The lower front cover of a self-driving floor scrubber holds the lamp and the sensors that look ahead. Datum: centre line, floor, and the front face of two steel bars behind the panel; "forward" counts from that face, in mm.

- Bars: 4.8 tapping screws come through them at x ±128, heights 560 and 715, and reach 12 forward.
- Four push-in ultrasonic sensors, 18 mm, at x ±61 and ±95, height 408, in an upright face 58 forward.
- Headlamp: 148 × 34 push-in body with a 152 × 38 rim, height 317, 51 forward.
- Depth camera: 43 forward, height 450, looking up by 49°. Three lenses at 26 pitch, each with an 11 mm snout; M3 screws at ±41. A window, 96 × 24 × 1.5, covers the lens holes from outside, under the same screws.
- Rear cover: 314 wide, meets the panel 5 forward.
- Upper cover: starts at height 797, and at 825 within x ±74.
- Bumper plate: top at 246.
- Floor scanner: behind the panel on the centre line, looks out between heights 247 and 262.
- Water tank: stands on both sides of the panel from height 268 to 496, 318 apart.
- Spray water, light knocks; 500 a year.

The panel needs exact seats for six devices and hidden fixings, so I injection mould it in ABS, with a 3 mm wall. A formed sheet would need its bosses glued in.

The mould opens forward. Sensor holes and lamp opening lie in that direction and are moulded. The camera looks up at 49°, so its five holes are drilled in a jig afterwards, which saves a slide in the tool. The lenses get 12 mm holes and the screws 3.4 mm.

Four bosses run from the bars to the front wall, cored for the tapping screws, so the screws that hold the panel don't show from the front. They grow from 9.2 mm at the bars to 9.6 mm at the front wall. Their own wall is 3.1 mm there, as thick as the panel, where about 60% of it is usual. On a plain front wall that would make a spot 3.8 mm thick at each foot, and sink marks in the front. So a groove in the inside of the panel round each boss, and the boss's core, both run 1 mm into the front wall, which brings that spot down to 3.2 mm. The front gets a fine texture, eroded into the mould, which hides the faint marks that remain.

The camera sits on a sloping ledge above the upright sensor face. The lamp lies in a recess with wide, sloping sides, which keep its light free. Below the lamp the face leans back, to 46 forward at the panel's lower edge. At the rim's lower edge it still lies 49.5 forward, just in front of the recess's floor at 49, so the rim rests on the floor all round. With the panel's lower edge 3 mm further back, the rim would stand 1.5 mm clear there. A tab at the top fills the gap in the upper cover, and the lower edge stops 17 mm above the bumper plate, which leaves the floor scanner its view.

The part in CadQuery (millimetres):

```python
"""Nose panel. Forward is -y, and z counts from the ground; the bars' front faces, the brief's datum, lie at y = -1085. The front is textured in the mould."""

import math
import cadquery as cq

FLOOR_Z = 496  # the driver's foot floor, on top of the water tank
COVER_WALL = 3
SINK_GROOVE = 1  # so far the bosses' cores, and the grooves round them, run into the front wall
NOSE_TOP, TAB_X, TAB_Z, NOSE_BOTTOM, NOSE_SEAM = 797, 74, 825, 264, -1090
NOSE_SIDE = [(-1124.4, 200), (-1143, 380, 300), (-1143, 437, 8), (-1113, 463, 8), (-1107, 775, 120), (-1080, 880)]
NOSE_PLAN = [(159.5, -960), (156, -1102, 14), (116, -1156)]
SONAR_X, SONAR_Z, SONAR_D = (61, 95), 408, 18
LAMP, LAMP_Z, LAMP_RIM = (152, 38), 317, 2
BAR_HOLE_X = 128
NOSE_BARS = [(-1085, 560), (-1085, 715)]  # (y, z) of the steel bars' front faces
CAMERA_SCREW_X = 41
LENS_X = (-26, 0, 26)


def tan(angle):
    return math.tan(math.radians(angle))


LEFT = (1, 0, 0)
FORWARD = (0, -1, 0)
SIDES = (1, -1)
XY, YZ, XZ = (cq.Plane.named(name) for name in ("XY", "YZ", "XZ"))


def symmetric(half):
    return [*half, *((-u, *rest) for u, *rest in reversed(half) if u)]


def outline(corners, plane, height, inset=0):
    """A wire through corners (u, v) or (u, v, radius), at a height over the plane, moved in all round by inset."""
    points = [cq.Vector(c[0], c[1]) for c in corners]
    hand = math.copysign(1, sum(a.cross(b).z for a, b in zip(points, points[1:] + points[:1])))
    ends, edges = [], []
    for k, (point, corner) in enumerate(zip(points, corners)):
        a, b = (point - points[k - 1]).normalized(), (points[(k + 1) % len(points)] - point).normalized()
        turn = math.atan2(a.cross(b).z, a.dot(b))
        point = point + cq.Vector(-a.y - b.y, a.x + b.x) * (hand * inset / (1 + a.dot(b)))
        radius = max(corner[2] - inset * math.copysign(1, turn * hand), 0) if len(corner) > 2 else 0
        reach = radius * math.tan(abs(turn) / 2)
        ends.append((point - a * reach, a, point + b * reach, radius))
    for k, (start, way, end, radius) in enumerate(ends):
        if radius:
            edges.append(cq.Edge.makeTangentArc(start, way, end))
        edges.append(cq.Edge.makeLine(end, ends[(k + 1) % len(ends)][0]))
    return cq.Wire.assembleEdges(edges).moved(plane.location * cq.Location((0, 0, height)))


def prism(corners, plane, start, end, inset=0):
    wire = outline(corners, plane, start, inset)
    return cq.Workplane(obj=cq.Solid.extrudeLinear(wire, [], plane.zDir * (end - start)))


def oblong(u0, u1, v0, v1, radius):
    return [(u, v, radius) for u, v in ((u0, v0), (u1, v0), (u1, v1), (u0, v1))]


def drill(plane, points, diameter, depth, above=0):
    return cq.Workplane(plane).workplane(offset=above).pushPoints(points).circle(diameter / 2).extrude(-depth - above)


def behind_nose():
    return (
        cq.Workplane("YZ")
        .polyline([(-1064, 0), (-1064, 440), (NOSE_SEAM, FLOOR_Z + 2), (NOSE_SEAM, NOSE_TOP + 1), (-1070, 860), (-1070, 1100), (-500, 1100), (-500, 0)])
        .close()
        .extrude(500, both=True)
    )


def drafted(corners, y0, y1, draft=1.0, inset=0):
    """A front view drawn along y, which narrows from y0 toward y1."""
    wires = [outline(corners, XZ, -y0, inset), outline(corners, XZ, -y1, inset + abs(y1 - y0) * tan(draft))]
    return cq.Workplane(obj=cq.Solid.makeLoft(wires, True))


def cone(diameter, length, draft, point):
    """A cone forward from the point."""
    return cq.Workplane(obj=cq.Solid.makeCone(diameter / 2, diameter / 2 + length * tan(draft), length, cq.Vector(*point), cq.Vector(*FORWARD)))


def screw_bosses(panel, bars, within, hollow):
    """Bosses from the steel bars to the front wall, cored for 4.8 tapping screws."""
    for point in [(side * BAR_HOLE_X, y, z) for y, z in bars for side in SIDES]:
        panel = panel.cut(cone(14, 40, -1, point).intersect(hollow))  # the boss fills its middle, and a groove against sink marks remains
        panel = panel.union(cone(9.2, 40, 0.5, point).intersect(within))
        panel = panel.cut(cone(3.8, 40, -0.5, point).intersect(hollow))
    return panel


THROUGH = COVER_WALL + 1


def on_slope(a, b, share=0.5):
    """A plane on the face from a to b of a side view; its z axis lies to the left of that direction."""
    return cq.Plane((0, a[0] + (b[0] - a[0]) * share, a[1] + (b[1] - a[1]) * share), LEFT, (0, a[1] - b[1], b[0] - a[0]))


NOSE_CAMERA = on_slope(NOSE_SIDE[2], NOSE_SIDE[3])
SONAR_PLANE = cq.Plane((0, NOSE_SIDE[1][0], SONAR_Z), LEFT, FORWARD)
SONARS = [(side * x, 0) for x in SONAR_X for side in SIDES]
LAMP_PLANE, LAMP_OUTLINE = cq.Plane((0, -1136, LAMP_Z), LEFT, FORWARD), oblong(-LAMP[0] / 2, LAMP[0] / 2, -LAMP[1] / 2, LAMP[1] / 2, 5)


def nose_body(inset):
    return (
        prism([*NOSE_SIDE, (-1000, 1000), (-1000, 100), (-1108, 100)], YZ, -200, 200, inset)
        .intersect(prism(symmetric(NOSE_PLAN), XY, 50, 1100, inset))
        .cut(drafted(oblong(-34, 34, 362, 406, 4), -1153, -1133 + inset, 8, -inset))
        .cut(drafted(oblong(-112, 112, LAMP_Z - 46, LAMP_Z + 46, 30), -1146, -1134 + inset, 58, -inset * 1.9))
    )


def nose_moulding():
    panel = (
        nose_body(0)
        .cut(nose_body(COVER_WALL))
        .cut(behind_nose())
        .intersect(drafted(symmetric([(180, NOSE_BOTTOM - 1), (180, 757), (141, NOSE_TOP, 14), (TAB_X, NOSE_TOP, 3), (TAB_X, TAB_Z, 5)]), -1060, -1160))
    )
    panel = screw_bosses(panel, NOSE_BARS, nose_body(COVER_WALL / 2), nose_body(COVER_WALL - SINK_GROOVE))
    return (
        panel
        .cut(drill(SONAR_PLANE, SONARS, SONAR_D, 6, 1))
        .cut(prism(LAMP_OUTLINE, LAMP_PLANE, -14, 5, LAMP_RIM))
    )


result = (
    nose_moulding()
    .cut(drill(NOSE_CAMERA, [(x, 0) for x in LENS_X], 12, THROUGH, 1))
    .cut(drill(NOSE_CAMERA, [(side * CAMERA_SCREW_X, 0) for side in SIDES], 3.4, THROUGH, 1))
)
```
